- Finger-turned nut that sets the spring force on a scoring wheel, 5 N a turn.
- Datum: the lower end of a brass quill, z = 0, up positive.
- The quill has a male M8 x 0.5 thread from z = 1.2 to 8. Below it is a plain pilot 7 mm across, down to z = 0. Above it is a waist 5.9 mm across, up to z = 16.5.
- A 4 mm shaft runs through the quill and on down through the dial.
- Below the dial, a 12 mm washer sits on a 10 N/mm spring. The washer's top is at z = -1.5 at zero force and 5 mm lower at full force. The dial must stop firmly at both.
- Greatest spring load: 67 N.
- Room: a flat face at z = 16.5, and a wall 6.5 mm from the axis on one side.
- The user must be able to count turns.
- Dry, dusty room; 200 a year.

The thread gives the scale: 0.5 mm a turn on a 10 N/mm spring is 5 N. What remains is to stop the nut at both ends inside a tight space.

At zero, a 1.5 mm floor in the sleeve meets the quill's end. At full force an M2 set screw, reaching into the quill's waist, meets the top of the thread. Its centre is 15.5 mm above the dial's lower face, so its underside is at 14.5 mm, and 14.5 - 1.5 - 8 = 5 mm of travel.

The sleeve is 17.5 mm long, which puts its top at z = 16 at zero, 0.5 mm under the face above. All 6.8 mm of the quill's thread stays engaged throughout. An outside diameter of 10 mm leaves 1 mm of wall over the thread and 1.5 mm to the neighbouring wall.

I turn it from 303 stainless, which cuts cleanly and needs no plating. A V line along its full length shows each turn.

The model, in CadQuery:

```python
"""Force dial; z = 0 is its lower face, which at zero force lies 1.5 mm below the quill's end."""

import cadquery as cq

MARK_DEPTH = 0.25
PITCH = 0.5
FORCE_D, FORCE_L = 10, 17.5
FORCE_THREAD = 8
FORCE_FLOOR = 1.5
STOP_D = 2
STOP_H = 15.5
SHAFT_CLEAR = 4.3
EDGE = 0.3


def pin(d, length, edge=EDGE):
    return cq.Workplane("XY").circle(d / 2).extrude(length).edges("%CIRCLE").chamfer(edge)


def zero_line(x, z, length):
    """An upright V line on a face that looks along +x."""
    return cq.Workplane("XY", origin=(x, 0, z)).polygon(4, 2 * MARK_DEPTH).extrude(length)


dial = (
    pin(FORCE_D, FORCE_L)
    .faces(">Z")
    .workplane()
    .cboreHole(SHAFT_CLEAR, FORCE_THREAD - PITCH, FORCE_L - FORCE_FLOOR)
    .faces(">Z")
    .workplane()
    .hole(FORCE_THREAD, FORCE_L - FORCE_FLOOR - 2 * PITCH)
)
stop_hole = (
    cq.Workplane("XZ", origin=(0, FORCE_D / 2, STOP_H))
    .circle(STOP_D / 2)
    .extrude(FORCE_D / 2)
)
dial = dial.cut(stop_hole).cut(zero_line(FORCE_D / 2, 0, FORCE_L))

result = dial
```
